An embedded computer rides in a case on a rover and must be kept from the worst of the shaking. It stands on four rubber mounts, whose spacing doesn't match its own holes. This part joins the two.

Requirements, from the common middle:
- Mounts: 15 mm across, each with an M4 thread on top, at (±88, ±36).
- Computer: 150 x 90 mm, 0.95 kg, with M4 threads in its base at (±60, ±30).
- The computer is fixed to this part on the bench; the pair is then screwed to the mounts from straight above.
- The case is 241 x 115 mm inside, and the pair must be free to sway by several millimetres.
- Jolts reach three times the weight, 28 N.
- Dry, filtered air, warmed by the computer.
- Ten a year.

Both hole patterns lie in one plane, so a flat plate is enough: 2 mm 5052 aluminium, laser cut. The mounts' holes lie 13 mm beyond the computer's ends, which leaves a straight way down for a screwdriver.

An outline of 196 x 92 mm leaves 7.75 mm of metal outside the mounts' holes. It leaves 22.5 mm free at each end of the case and 11.5 mm at each side, ample for swaying. All eight holes are 4.5 mm.

The middle has a 96 x 56 mm window, which saves weight and lets air reach the computer's base. What remains is a frame with sides 18 mm wide. In a jolt each end carries 14 N over the 28 mm between mount and computer screws, or 0.39 N m. The two sides together then see about 16 MPa, even without help from the computer's own stiff base.

The model, in build123d:

```python
"""Computer plate. On four rubber mounts"""

from build123d import *

SHEET = 2
CLEAR = {3: 3.4, 4: 4.5, 5: 5.5, 6: 6.6, 8: 9}  # ISO 273 medium
BOBBINS = (176, 72)
COMPUTER_PLATE = (196, 92)
COMPUTER_SCREWS = (120, 60)
HIGH = (Align.CENTER, Align.CENTER, Align.MAX)
SIDES = (-1, 1)


def grid(spacing, at=(0, 0)):
    """The corners of a screw pattern; two spots if one spacing is 0."""
    return sorted({(at[0] + i * spacing[0] / 2, at[1] + j * spacing[1] / 2) for i in SIDES for j in SIDES})


def holes(face, spots, d, depth):
    """Holes that go down from a plane."""
    with Locations(*[face.location * Pos(*spot) for spot in spots]):
        Cylinder(d / 2, depth, align=HIGH, mode=Mode.SUBTRACT)


def rounded(plane, width, height, radius, at=(0, 0)):
    with BuildSketch(plane) as sketch:
        with Locations(at):
            RectangleRounded(width, height, radius)
    return sketch.sketch


with BuildPart() as plate:
    extrude(rounded(Plane.XY, *COMPUTER_PLATE, 6), SHEET)
    extrude(rounded(Plane.XY, 96, 56, 8), SHEET, mode=Mode.SUBTRACT)
    holes(Plane.XY.offset(SHEET), grid(BOBBINS) + grid(COMPUTER_SCREWS), CLEAR[4], SHEET)

result = plate.part
```
